On each side of a round robot an upright support holds the edges of the plastic covers, which makes 3,000 a year; one design should serve both sides. It stands on a steel shelf whose top is 313.9 mm above the floor and whose edge has a radius of 218 mm. On each side the shelf has two M3 threads for it, 186 mm out from the robot's axis and 10 mm to either side of the middle. The covers seat 4.8 mm under a skin of radius 211.7 at 520 mm height, which shrinks by 0.01 mm per mm of height. They are fixed at 498, 577, 655 and 752 mm, 11 mm to either side of the middle. At 577 mm a deck's ear lies behind the support and takes the screws itself. Cover strips cling by magnets at 535 and 705 mm. During service a hand may push the free upper end, at about 760 mm, with 30 N.

The magnets decide the material: the rail is mild steel, zinc plated, so that the strips hold without added keepers. It is a laser-cut strip, 38 mm wide, with a single bend.

The upright leans inward by 0.57° and so follows the covers' seat. The foot turns toward the robot's middle and has two 3.8 mm holes, whose play lets the rail be set to the covers.

The sheet is 3 mm thick. Above the ear 186 mm stand free, and 30 N there bends the strip with 5,580 N mm. At the ear's holes 29 mm of width remain, which gives 125 MPa. In 1.9 mm sheet it would be 320 MPa, beyond yield. This is for a push inward, against the ear. With the covers off, their screws are out of the ear too, and a push outward bends the strip from its foot: 30 N at 447 mm make 13,400 N mm, which over the full 38 mm at the bend gives 229 MPa, just under the yield of 235 MPa. The thickness also takes M3 threads at the other three heights; at 577 mm the holes are 4.5 mm clearance.

All holes are symmetrical about the middle, so the same rail, turned round, fits the other side.

CAD program (FreeCAD, mm):

```python
"""Side rail."""

import math
import FreeCAD as App
import Part
from FreeCAD import Vector

WAIST_R, WAIST_Z, TAPER = 211.7, 520, 0.01  # the flare ends at the waist; above it the body is a slim cone
THICK = 6.35
DECK = 3.04
SHEET = 1.9
BEND_R = {DECK: 3.2, SHEET: 2}
CLEAR = {3: 3.4, 4: 4.5, 5: 5.5, 6: 6.6}  # ISO 273 medium
WIDE = {3: 3.8, 4: 5.5}  # where a bend or a setting needs play


def corners(x, y, at=(0, 0)):
    return [(at[0] + sx * x, at[1] + sy * y) for sy in (1, -1) for sx in (1, -1)]


def cone_r(z):
    """Radius of the upper body."""
    return WAIST_R - TAPER * (z - WAIST_Z)


CASTER_H = 100
PILLAR_L = 99.5
CASTER_PLATE_TOP = CASTER_H + THICK
DECK_Z = CASTER_PLATE_TOP + PILLAR_L
DECK_TOP = DECK_Z + DECK
STANDOFF_L = 102
SHELF_Z = DECK_TOP + STANDOFF_L
SHELF_TOP = SHELF_Z + DECK
RAIL_INSET = 4.8
RAIL_W = 38
RAIL_TOP = 763
SHELL_SCREW_Y = 11
DOOR_SHELL_SCREWS = (498, 577)
CHEEK_SCREWS = (655, 752)
RAIL_FOOT_X, RAIL_SCREW_X = 176, 186


def rail_face(z, y=0, depth=0):
    """A place on the seat of the right side rail, or so deep behind it, with its z pointing outward."""
    turn = App.Rotation(Vector(0, 1, 0), 90 - math.degrees(math.atan(TAPER)))
    seat = App.Placement(Vector(cone_r(z) - RAIL_INSET, y, z), turn)
    return seat * App.Placement(Vector(0, 0, -depth), App.Rotation())


def drill(shape, d, places, depth):
    """Cut holes that reach so deep to both sides of their places."""
    holes = []
    for place in places:
        hole = Part.makeCylinder(d / 2, 2 * depth, Vector(0, 0, -depth))
        holes.append(hole.transformed(place.toMatrix()))
    return shape.cut(holes)


def bend(shape, corner, radius):
    """Round the edge across the sheet that runs through this corner."""
    middle_of_edge = Vector(corner.x, 0, corner.z)
    edges = [e for e in shape.Edges if e.CenterOfMass.distanceToPoint(middle_of_edge) < 0.01]
    return shape.makeFillet(radius, edges)


RAIL_SCREWS = corners(RAIL_SCREW_X, 10)
EAR_SCREW_Z = DOOR_SHELL_SCREWS[1]


def rail_line(z, layer):
    """x of the middle of the rail (layer 0), or of the deck's ear behind it (layer 1)."""
    return cone_r(z) - RAIL_INSET - (layer + 0.5) * DECK


middle, top = SHELF_TOP + DECK / 2, RAIL_TOP
lean = math.atan(TAPER)
half_x = DECK / 2 / math.cos(lean)  # half the leaning sheet, measured along x
across = Vector(math.cos(lean), 0, math.sin(lean)) * (DECK / 2)
side = -RAIL_W / 2

outer = Vector(rail_line(middle - DECK / 2, 0) + half_x, side, middle - DECK / 2)
inner = Vector(rail_line(middle + DECK / 2, 0) - half_x, side, middle + DECK / 2)
end = Vector(rail_line(top, 0), side, top)
foot = Vector(RAIL_FOOT_X, side, middle - DECK / 2)
section = Part.makePolygon([
    foot,
    outer,
    end + across,
    end - across,
    inner,
    foot + Vector(0, 0, DECK),
    foot,
])
rail = Part.Face(section).extrude(Vector(0, RAIL_W, 0))
rail = bend(rail, outer, BEND_R[DECK] + DECK)
rail = bend(rail, inner, BEND_R[DECK])

rail = drill(rail, WIDE[3], [App.Placement(Vector(x, y, middle), App.Rotation()) for x, y in RAIL_SCREWS if x > 0], DECK)
for z in DOOR_SHELL_SCREWS + CHEEK_SCREWS:
    rail = drill(rail, CLEAR[4] if z == EAR_SCREW_Z else 3, [rail_face(z, y, DECK / 2) for y in (SHELL_SCREW_Y, -SHELL_SCREW_Y)], DECK)

result = rail
Part.show(result)
```
